A hose bundle passes the side of a robot's wrist behind a flat shield. One bracket has to carry both the shield and the bundle's clamp. Datum: the wrist cover's face is y = 0, outward positive; x and z run from the wrist's bend axis; mm.
- Cover: two M6 threads at x = 131, z = ±28. Two other M6 screw heads, 10 across and 6 high, stand at x = 141, z = ±48.
- Shield: its back lies at y = 120, with four M5 screws at x = 120 and 142, z = 52 and -100.
- Clamp for the 38 mm bundle: seat at z = -112.5, facing up, centre x = 131, y = 60; two M6 screws 57 apart along y; block 30 wide.
- Hose pull 200 N at the clamp.
- Spatter and water.
- 1,000 a year.

The cover, shield and clamp seats lie in three planes, which one bent strip can join. It is 42 mm wide and 5 mm thick, laser-cut from S235 with four right-angle bends. The inside radius equals the thickness.

The back lies on the cover. Two arms reach out, and their ends turn towards each other to give the shield flat seats. These are tapped M5, so the shield comes off from outside with four screws and no nuts.

The lower arm doubles as the clamp's seat. The hose pull acts 57.5 mm from the middle of the back. Where an 11 mm hole narrows the back, that gives 200 × 57.5 / 129 = 89 MPa, which S235 bears. Clinch nuts under this arm take the clamp's long M6 screws, so no loose nuts have to be held.

Two 11 mm holes in the back clear the cover's own screw heads, so the stirrup lies flat. Powder coating follows tumbling.

The model, in CadQuery:

```python
"""Stirrup. Here y runs from the wrist's middle, so the cover's face lies at y = 116; x and z are the brief's."""

import cadquery as cq

CLEAR = {3: 3.4, 4: 4.5, 5: 5.5, 6: 6.6, 8: 9, 10: 11, 12: 13.5, 16: 17.5, 20: 22}


def grid(us, vs):
    return [(u, v) for u in us for v in vs]


CLINCH_NUTS = {4: (5.4, 7.9, 2), 6: (8.7, 11, 4)}
WELD_BUNDLE = 38
CLAMP_EAR = 9.5

CHEEK_LEFT = 110
GEAR_COVER_T = 6
GEAR_COVER_SCREWS = [(-73, 0), *grid([-20], (-71, 71)), *grid([60], (-64, 64)), *grid([141], (-48, 48))]
STIRRUP_SCREWS = grid([131], (-28, 28))
SHIELD_Y = 236
STIRRUP_T = 5
SHIELD_SCREWS = grid((120, 142), (52, -100))
STIRRUP_FOOT = CHEEK_LEFT + GEAR_COVER_T
STIRRUP_START, STIRRUP_END = 110, 152
STIRRUP_BOTTOM, STIRRUP_TOP = -117.5, 69.5
LIP_BOTTOM, LIP_TOP = -90, 42  # the lips' free ends
STIRRUP_CLAMP = (131, 176)


def block(y0, y1, z0, z1):
    """A block as wide as the strip."""
    return cq.Workplane("XY", origin=(STIRRUP_START, y0, z0)).box(
        STIRRUP_END - STIRRUP_START, y1 - y0, z1 - z0, centered=False
    )


# Every bend has one thickness as its inside radius.
outside = block(STIRRUP_FOOT, SHIELD_Y, STIRRUP_BOTTOM, STIRRUP_TOP).edges("|X").fillet(2 * STIRRUP_T)
inside = (
    block(STIRRUP_FOOT + STIRRUP_T, SHIELD_Y - STIRRUP_T, STIRRUP_BOTTOM + STIRRUP_T, STIRRUP_TOP - STIRRUP_T)
    .edges("|X")
    .fillet(STIRRUP_T)
)
gap = block(SHIELD_Y - 2 * STIRRUP_T, SHIELD_Y + 1, LIP_BOTTOM, LIP_TOP)
stirrup = outside.cut(inside).cut(gap)

foot = cq.Workplane("XZ", origin=(0, STIRRUP_FOOT + STIRRUP_T, 0))
stirrup_holes = foot.pushPoints(STIRRUP_SCREWS).circle(CLEAR[6] / 2).extrude(STIRRUP_T)
cover_holes = foot.pushPoints(GEAR_COVER_SCREWS[-2:]).circle(11 / 2).extrude(STIRRUP_T)
shield_holes = (
    cq.Workplane("XZ", origin=(0, SHIELD_Y, 0)).pushPoints(SHIELD_SCREWS).circle(5 / 2).extrude(STIRRUP_T)
)
clamp_holes = (
    cq.Workplane("XY", origin=(*STIRRUP_CLAMP, STIRRUP_BOTTOM))
    .pushPoints([(0, side * (WELD_BUNDLE / 2 + CLAMP_EAR)) for side in (-1, 1)])
    .circle(CLINCH_NUTS[6][0] / 2)
    .extrude(STIRRUP_T)
)

result = stirrup.cut(stirrup_holes).cut(cover_holes).cut(shield_holes).cut(clamp_holes)
```
